Two small motors on the back of a knee damper need a cover against water and knocks. It is in plain view. Datum: the damper's flat rear wall, and the top of a valve block that juts 15 out of it.
- The motors stand on the block, 10 in diameter, 8.5 to each side of the middle and 6 out from the wall, up to height 37. A sensor, 2 thick, sits on the wall at height 47.
- Between the motors a narrow spine, 8.5 out, has M2.5 threads at heights 20 and 39.
- A 1.6 mm lead comes in from each side at height 9.
- The damper is 42 wide and ends at height 72.5.
- Walls reach 90 °C. The joint, the leads and the screws will be sealed with silicone.
- 1,000 a year.

A thin, shaped cover in this number suits moulding, and PC-ABS keeps its stiffness at 90 °C where plain ABS gets soft.

The lid is a shell with 1.5 walls, 33 wide and 64 high, drawn straight off the damper with 1° of draft. At the bottom it is 15 deep, flush with the valve block. Above the motors it slopes in toward the wall, where only the flat sensor needs room.

Two wells, 5.4 wide, sink the screw heads and stand on the spine, so tightening doesn't bend the shell. Small notches in the rim let the leads in.

The lower end is open and stands on the block. If it were square, the mould's halves would rub where they shut, so that edge leans 3°. The gap this leaves is a wedge of 0.8 at most, which the silicone fills. Inside corners have a 0.75 radius. A raised field, 0.5 proud, surrounds the screws.

The model, in CadQuery:

```python
"""Valve lid.

The origin lies inside the damper, 16 in front of its rear wall and 44 below the top of the valve block: x forward, z up.
"""

import math
import cadquery as cq

FAR = 300  # reach of cuts that go right through
BODY_BACK = -16
BLOCK_BACK = -31
BLOCK_TOP = 44
SPINE_BACK = -24.5
VALVE_LID = [(BODY_BACK, 108), (-18.5, 107.5), (-29.5, 80, 6), (BLOCK_BACK, 62, 40), (BLOCK_BACK, BLOCK_TOP)]
VALVE_LID_HALF, VALVE_LID_CORNER, VALVE_LID_SCREWS, VALVE_LEAD_Z = 16.5, 5, (64, 83), 53
LID_FIELD, LID_FIELD_RISE = [(-14.5, 87.5, 1), (-14.5, 76, 1), (-11, 76, 1), (-11, 48, 2), (11, 48, 2), (11, 76, 1), (14.5, 76, 1), (14.5, 87.5, 1)], 0.5
WALL, DRAFT, SHUT_OFF = 1.5, 1, 3  # mouldings; an edge at which the mould's halves shut leans more
INSIDE_RADIUS = WALL / 2  # where their walls meet
LEAD_D = 1.6


def outline(points):
    """A sketch through corners (u, v) or (u, v, radius)."""
    sketch = cq.Sketch().polygon([p[:2] for p in (*points, points[0])])
    for u, v, radius in (p for p in points if len(p) == 3):
        sketch = sketch.reset().vertices(cq.selectors.NearestToPointSelector((u, v, 0))).fillet(radius)
    return sketch.reset()


def lean(angle):
    return math.tan(math.radians(angle))


def post(d, root, tip, z):
    """A drafted round post drawn backward from the spine at height z, d across at its tip."""
    return cq.Workplane(
        obj=cq.Solid.makeCone(
            d / 2,
            d / 2 + (root - tip) * lean(DRAFT),
            root - tip,
            cq.Vector(SPINE_BACK - tip, 0, z),
            cq.Vector(-1, 0, 0),
        )
    )


VALVE_LID_END = cq.Plane(
    origin=(BLOCK_BACK, 0, BLOCK_TOP + 0.05),
    xDir=(1, 0, lean(SHUT_OFF)),
    normal=(-lean(SHUT_OFF), 0, 1),
)


def valve_lid_body(inset=0):
    """The lid's outside or, set in by its wall, the room under it. It is drawn off backward, along -x."""
    (_, top), (x1, z1), (x2, z2, r2), (x3, z3, r3), (x4, _) = VALVE_LID
    rim, half, end = BODY_BACK + inset, VALVE_LID_HALF - inset, BLOCK_TOP - 2 * inset
    rise = (rim - x4) * lean(DRAFT)
    side = [
        (rim, top + 1),
        (x1 + inset * 1.1 + (top + 1 - z1) * (x1 - x2) / (z1 - z2), top + 1),
        (x2 + inset, z2 - inset / 3, r2),
        (x3 + inset, z3, r3),
        (x4 + inset, end),
        (rim, end),
    ]
    front, back = [
        cq.Sketch()
        .rect(2 * (half - less), 2 * (top - inset - less))
        .vertices()
        .fillet(VALVE_LID_CORNER - inset - less)
        .reset()
        for less in (0, rise)
    ]
    drafted = (
        cq.Workplane("YZ", origin=(rim, 0, 0))
        .placeSketch(front, back.moved(cq.Location(cq.Vector(0, 0, x4 - 1 - rim))))
        .loft(ruled=True)
    )
    return (
        cq.Workplane("XZ", origin=(0, FAR, 0))
        .placeSketch(outline(side))
        .extrude(2 * FAR)
        .intersect(drafted)
    )


LID_WELL_D = 5.4
LEAD_NOTCH = [(BODY_BACK - deep * (LEAD_D + 0.2), VALVE_LEAD_Z + side * (LEAD_D / 2 + 0.2 - 0.1 * deep)) for deep, side in ((0, -1), (0, 1), (1, 1), (1, -1))]  # for the motor leads


def valve_lid_room():
    """The room under the lid, rounded all round its back but open at the rim and the lower end."""
    return (
        valve_lid_body(WALL)
        .edges()
        .filter(
            lambda e: e.BoundingBox().xmax < BODY_BACK + WALL - 1
            and (abs(e.Center().y) > 1 or e.Center().z > 100)
        )
        .fillet(INSIDE_RADIUS)
    )


part = (
    valve_lid_body()
    .edges()
    .filter(lambda e: abs(e.Center().y) > VALVE_LID_HALF - 1 and e.BoundingBox().xmax < BODY_BACK - 1)
    .fillet(1.2)
)

field = (
    cq.Workplane("YZ")
    .placeSketch(outline(LID_FIELD))
    .extrude(-FAR)
    .intersect(valve_lid_body().translate((-LID_FIELD_RISE, 0, 0)))
)
part = part.union(field).cut(valve_lid_room())
part = part.cut(cq.Workplane(VALVE_LID_END).rect(FAR, FAR).extrude(-FAR))

for z in VALVE_LID_SCREWS:
    part = part.union(post(LID_WELL_D + 2.2, 8, 0, z).intersect(valve_lid_body(WALL / 2)))
    part = part.cut(post(LID_WELL_D, 8, WALL, z))
    part = part.cut(cq.Workplane("YZ", origin=(SPINE_BACK, 0, z)).circle(2.9 / 2).extrude(-WALL))

part = part.cut(cq.Workplane("XZ", origin=(0, FAR, 0)).polyline(LEAD_NOTCH).close().extrude(2 * FAR))

result = part
```
